This part closes the back of a six-port module and clamps it to a steel plate. Datum: the plate's back at the module's centre, Z rearward, Y up.

- Board: 105.2 x 35.6 mm, back at Z 13.28, 2.5 mm holes at X ±48.7, Y 0 for 2.2 mm screws.
- Terminal rows: Y ±14.3, 92.2 mm long, bodies 5.6 mm wide. Their 7 mm wide feet end at Z 16.28 and must be held down.
- Room: 109 mm by Y ±20.3.
- Cable bar: at either end, a steel tine 2.7 x 1.21 mm slides down against this part's back, centred on X ±48.4. Seated, it hangs from Y 5.5 to -4.5; a ledge above it faces up at Y 7.6, X 47.1 to 49.1. It must latch, and release by hand. The bar puts 10 N down on each end, 38 mm behind this part, and its foot presses at Y -13.

Cable bundles are tied here too. No side slides. 160,000 a year.

Clamping, tying and latching all fit in one ABS V0 moulding, 108.8 x 39.2 mm and 17.9 mm deep. The skirt stands on the plate. The 1.6 mm roof has slots 6.0 mm wide for the terminal rows, so it overlaps their feet by 0.5 mm on each side. Sunk stirrups at the screws press on the board.

Four loops, with 3.4 x 1.6 mm openings, take cable ties and the bar's tines. The openings run on through the roof, so core pins form them from inside without slides. The bar's weight tips it on its foot: 10 x 38 / 17 = 22 N on the upper loop. Its bridge, 3 x 2.6 mm over 3.4 mm, sees about 6 MPa.

Above each upper loop a tongue, 9.6 mm long and 1.1 mm thick, carries a ramped pawl that snaps over the tine's ledge with 0.6 mm to spare. Pressing the pawl 1.1 mm in frees the bar and strains the tongue by 1.5 x 1.1 x 1.1 / 9.6² = 2 %.

The model, in CadQuery:

```python
"""Rear cover."""

import cadquery as cq

PLATE_T = 1.52
PORTS = 6
MODULE_PITCH, PORT_PITCH = 109, 15.4
MODULE_W = MODULE_PITCH - 0.2
WALL, DRAFT, PLAY, CORNER_R = 1.6, 0.5, 0.1, 1.2
BEZEL_T = 3
ROOT_R = 0.4
SCREW_HOLE = 2.5
SCREW_X = 48.7
JACK_L = 16
JACK_SET_BACK = 0.2
JACK_Z = JACK_SET_BACK - BEZEL_T
BOARD_T = 1.6
BOARD_Z = JACK_Z + JACK_L
BLOCK_Z = BOARD_Z + BOARD_T
BLOCK_Y = 14.3
BLOCK_W = 5.6
FOOT_H = 3
COVER_H, COVER_WALL, COVER_CHAMFER = 39.2, 1.4, 1.6
COVER_Z = BLOCK_Z + FOOT_H + WALL
COVER_DEPTH = COVER_Z - PLATE_T
WELL_W, WELL_WALL = 4.8, 1.3
LOOP_X, LOOP_Y, LOOP_T, LOOP_H = 48.4, 4, 3, 4.2
LOOP_GAP, LOOP_LEGS = (3.4, 1.6), (2.4, 2.6)  # the opening; inner and outer leg
TONGUE_X, TONGUE_Y, TONGUE_W, TONGUE_L, TONGUE_T, TONGUE_SLIT = 49.1, 8.2, 4, 9.6, 1.1, 1  # latches the cable bar down
PAWL_W, PAWL_H, PAWL_L = 1.7, 1.1, 5  # at the tongue's free end; it strains the tongue by 2 %
PAWL_X = TONGUE_X - TONGUE_W / 2
SCREWS = [(-SCREW_X, 0), (SCREW_X, 0)]
TONGUES = [(-TONGUE_X, TONGUE_Y + TONGUE_L / 2), (TONGUE_X, TONGUE_Y + TONGUE_L / 2)]


def loop_openings():
    """Each runs on down through the cover's roof, so that the mould needs no slide."""
    return (
        cq.Workplane(origin=(0, 0, COVER_DEPTH - WALL))
        .rarray(2 * LOOP_X, 2 * LOOP_Y, 2, 2)
        .rect(LOOP_GAP[0], LOOP_T)
        .extrude(WALL + LOOP_GAP[1])
    )


def cover_hollow():
    hollow = (
        cq.Workplane()
        .rect(MODULE_W - 2 * COVER_WALL, COVER_H - 2 * COVER_WALL)
        .extrude(COVER_DEPTH - WALL, taper=DRAFT)
        .edges("not <Z")
        .fillet(ROOT_R)
    )
    # stirrups for the screws, tied to the end walls
    feet = cq.Workplane(origin=(0, 0, BLOCK_Z - PLATE_T))
    stirrups = feet.pushPoints(SCREWS).rect(WELL_W + 2 * WELL_WALL, 2 * LOOP_Y - LOOP_T).extrude(FOOT_H)
    ties = feet.pushPoints(SCREWS).rect(2 * WELL_W, WELL_WALL).extrude(FOOT_H)
    # the tongues are thinner than the roof
    tongues = (
        cq.Workplane(origin=(0, 0, COVER_DEPTH - TONGUE_T))
        .pushPoints(TONGUES)
        .rect(TONGUE_W, TONGUE_L)
        .extrude(-WALL)
    )
    return hollow.cut(stirrups).cut(ties).union(tongues)


roof = cq.Workplane(origin=(0, 0, COVER_DEPTH))

outline = cq.Sketch().rect(MODULE_W, COVER_H).vertices().fillet(CORNER_R)
cover = cq.Workplane().placeSketch(outline).extrude(COVER_DEPTH, taper=DRAFT)
chamfers = (
    cq.Workplane("YZ")
    .pushPoints([(-COVER_H / 2, COVER_DEPTH), (COVER_H / 2, COVER_DEPTH)])
    .polygon(4, 2 * COVER_CHAMFER)
    .extrude(MODULE_W, both=True)
)
cover = cover.cut(chamfers).cut(cover_hollow())

slits = (
    roof.pushPoints([(x, y - TONGUE_SLIT / 2) for x, y in TONGUES])
    .rect(TONGUE_W + 2 * TONGUE_SLIT, TONGUE_L + TONGUE_SLIT)
    .extrude(-WALL)
    .cut(roof.pushPoints(TONGUES).rect(TONGUE_W, TONGUE_L).extrude(-WALL))
)
windows = (
    roof.pushPoints([(0, -BLOCK_Y), (0, BLOCK_Y)])
    .rect(PORTS * PORT_PITCH + PLAY, BLOCK_W + 4 * PLAY)
    .extrude(-WALL)
)
wells = roof.pushPoints(SCREWS).rect(WELL_W, 2 * LOOP_Y - LOOP_T).extrude(-FOOT_H)
screw_holes = roof.pushPoints(SCREWS).circle(SCREW_HOLE / 2).extrude(-COVER_DEPTH)
cover = cover.cut(slits).cut(windows).cut(wells).cut(screw_holes)

# loops for cable ties and for the bar's forks
loops = (
    roof.rarray(2 * LOOP_X + LOOP_LEGS[1] - LOOP_LEGS[0], 2 * LOOP_Y, 2, 2)
    .rect(LOOP_GAP[0] + sum(LOOP_LEGS), LOOP_T)
    .extrude(LOOP_H, taper=DRAFT)
)
cover = cover.union(loops).cut(loop_openings())

for x in (PAWL_X, -PAWL_X - PAWL_W):
    pawl = (
        cq.Workplane("YZ", origin=(x, TONGUE_Y, COVER_DEPTH))
        .polyline([(0, 0), (PAWL_L, 0), (PAWL_H, PAWL_H), (0, PAWL_H)])
        .close()
        .extrude(PAWL_W)
    )
    cover = cover.union(pawl)

result = cover
```
